Inside the base of a robotic finger, a small crank turns the pull of a rod from the palm into the pull of a link that curls the finger. It rocks on a hardened 2 mm pin, the datum; the rod's ball, 2.6 mm wide across its flats, sits on a 2 mm pin 9.5 mm away, and the link, 2.5 mm thick with an eye of 1.85 mm radius, on another 7.2 mm away and 45° further round, both in the crank's middle plane. The slot it works in is 5.1 mm wide, the rod pulls with up to 400 N and the link, in the opposite sense, with up to 430 N, and grease is renewed only at repairs; 1,600 are needed a year.

Both pins lie on the same side of the pivot, and on a straight finger their pulls oppose each other, so the pivot carries only the difference. When the finger is bent by its full 70°, the rod pulls across the link: the two pulls then stand about 106° apart, and the pivot carries up to √(400² + 430² + 2 × 400 × 430 × cos 106°) = 500 N. Spread over the full 5 mm width that is 500 / (2 × 5) = 50 MPa. Greased brass stands this on a hardened pin because the pulls peak only once the finger has closed on something and the crank hardly turns. Rocking under such a load would wear the bore, so its play is checked at each repair. The crank therefore needs no bush, for which the hub would have no room.

The body is 5 mm thick, to fit the slot. A 2.6 mm fork is milled in from two sides for the ball and the link, and it leaves cheeks of 1.2 mm. On a pressed 2 mm pin, 430 N makes 430 / (2 × 2 × 1.2) = 90 MPa. Round the pins the outline has 2.1 mm radius, and straight flanks join the three hubs.

C360 cuts quickly and cleanly. All three holes are reamed in one set-up, because their spacing sets the finger's angle.

The model, in FreeCAD:

```python
"""Bell crank."""

from math import asin, atan2, cos, dist, pi, radians, sin
import FreeCAD as App
import Part
from FreeCAD import Vector

PIN_PRESS = 0.01
PIN_SEAT = 2  # the smallest reamer, so the hinges take oversize pins
PIN = PIN_SEAT + PIN_PRESS
PLAY = 0.02  # of a pin or sleeve in the hole that runs on it; all pins, guides and screws are greased
FORK_WIDE, FORK_GAP, EYE_R = 5, 2.6, 2.1
HORN_R = 2.6
CRANK_IN = (9.5, 235)
CRANK_OUT = (7.2, 280)


def polar(radius, angle, start=(0, 0)):
    return start[0] + radius * sin(radians(angle)), start[1] + radius * cos(radians(angle))


def joined(bends):
    """A face from (start, middle, end) arcs, with lines between them."""
    edges = []
    for bend, following in zip(bends, bends[1:] + bends[:1]):
        edges.append(Part.Arc(*bend).toShape())
        edges.append(Part.makeLine(bend[-1], following[0]))
    return Part.Face(Part.Wire(edges))


def outline(*corners):
    """A polygon in (x, z)."""
    points = [Vector(x, 0, z) for x, z in corners]
    return Part.Face(Part.makePolygon(points + points[:1]))


def lever(*hubs):
    """The outline laid anticlockwise round hubs (x, z, radius)."""
    normals = [atan2(b[1] - a[1], b[0] - a[0]) - pi / 2 + asin((a[2] - b[2]) / dist(a[:2], b[:2])) for a, b in zip(hubs, hubs[1:] + hubs[:1])]
    bends = []
    for k, (u, v, r) in enumerate(hubs):
        start = normals[k - 1]
        sweep = (normals[k] - start) % (2 * pi)
        bends.append(tuple(Vector(u + r * cos(start + sweep * t), 0, v + r * sin(start + sweep * t)) for t in (0, 0.5, 1)))
    return joined(bends)


Y = Vector(0, 1, 0)
FAR = 60  # well outside a piece


def along_y(face, a, b):
    """Extrudes a face in (x, z)."""
    return face.translated(Y * a).extrude(Y * (b - a))


def cross_hole(point, d):
    return Part.makeCylinder(d / 2, 2 * FAR, Vector(point[0], -FAR, point[1]), Y)


rod, link = polar(*CRANK_IN), polar(*CRANK_OUT)
crank = along_y(lever((0, 0, HORN_R - 0.4), (*link, EYE_R), (*rod, EYE_R)), -FORK_WIDE / 2, FORK_WIDE / 2)
crank = crank.cut(along_y(outline((-FAR, -FAR), (FAR, -FAR), (FAR, -2), (-2, -2), (-2, FAR), (-FAR, FAR)), -FORK_GAP / 2, FORK_GAP / 2))
crank = crank.cut(cross_hole((0, 0), PIN + PLAY))
crank = crank.cut(cross_hole(rod, PIN_SEAT))
crank = crank.cut(cross_hole(link, PIN_SEAT))

result = crank
Part.show(result)
```
